Two arms guide the fork carriage in the mast. Figures in mm: x from centreline, y from fork heel, z from floor, forks lowered.

- Rollers, 70.1 in diameter, run in channels from y -140 to -69, at z 150 and 605. Each takes 10 kN; the upper ones press toward the forks, the lower ones toward the nose. Their 35 mm shanks reach from the arm's outer face, x 255, to x 232.5, where a screw and a 44 mm washer draw them in.
- The heel plate's front face is at y -40, up to z 235.
- A tie plate joins both arms from z 629 to 649.
- The lowered carriage rests on the sill, z 95, by its arms.
- Switches with 4 mm range face the arm's front edge from y -147.5. One at z 340 must lose it at 245 lift; one at z 1,809 must find it shortly before 1,200.

Keep outside x 220. 600 a year.

The upper roller's 10 kN acts 370 mm above the heel plate, so the arm carries 3.7 kN m where it leaves that plate. Counting only the 105 mm of width ahead of the plate, 25 mm of S355 sees about 80 MPa. Above the plate the arm widens to 125 mm.

The 25 mm also puts the inner face at x 230, just past the shanks' ends, so that the washers clamp on the arm.

The channel is 71 mm wide and the rollers 70.1. The two seats are therefore offset 0.45 mm each way from its middle, and each roller touches the flange that it presses on.

The front edge at y -145 runs 2.5 mm from the switches. The arm reaches from z 95 to 650, and its foot is the carriage's lower stop. The foot's front corner has a radius of only 2 mm, so that the arm leaves the lower switch's range at 245 mm lift. A 12 mm corner would recede out of range over its lowest 6 mm, and the switch would lose the arm at about 239 mm. The top, where 12 mm does no harm, meets the upper switch about 35 mm before the end. The outline is laser cut. The seats are reamed in a jig across both arms after welding, since welding moves them.

The model, in FreeCAD:

```python
"""Carriage arm, drawn flat: x and y here are the brief's y and z, and z runs through the thickness, from the brief's x 230 on the right arm and x -255 on the left."""

import FreeCAD as App
import Part
from FreeCAD import Vector

leg_h = 50
leg_z = 25
sill_t = 20
heel_t = 40
heel_top = 235
arm_t = 25
arm_front = -145
arm_rear = -20
arm_top = 650
foot_r = 2  # a larger corner would leave the lower switch's range too early
roller_z = (150, 605)
roller_d = 70.1
roller_stub = 35
mast_y = -104.5
column_d = 101
column_wall = 15  # leaves 71 for the rollers
leg_top = leg_z + leg_h
sill_top = leg_top + sill_t


def round_corner(shape, x, y, radius):
    """Fillet the upright edge at (x, y)."""
    middle = Vector(x, y, arm_t / 2)
    edges = [e for e in shape.Edges if e.CenterOfMass.distanceToPoint(middle) < 0.001]
    return shape.makeFillet(radius, edges)


def roller_y(z):
    """The load presses the upper rollers on the rear flanges and the lower ones on the front flanges."""
    return mast_y + (column_d / 2 - column_wall - roller_d / 2) * (1 if z == roller_z[1] else -1)


corners = [
    Vector(-heel_t, sill_top, 0),
    Vector(-heel_t, heel_top, 0),
    Vector(arm_rear, heel_top, 0),
    Vector(arm_rear, arm_top, 0),
    Vector(arm_front, arm_top, 0),
    Vector(arm_front, sill_top, 0),
]
plate = Part.Face(Part.makePolygon(corners + corners[:1])).extrude(Vector(0, 0, arm_t))
plate = round_corner(plate, arm_rear, arm_top, 12)
plate = round_corner(plate, arm_front, arm_top, 12)
plate = round_corner(plate, arm_front, sill_top, foot_r)

for z in roller_z:
    plate = plate.cut(Part.makeCylinder(roller_stub / 2, arm_t, Vector(roller_y(z), z, 0)))

result = plate
Part.show(result)
```
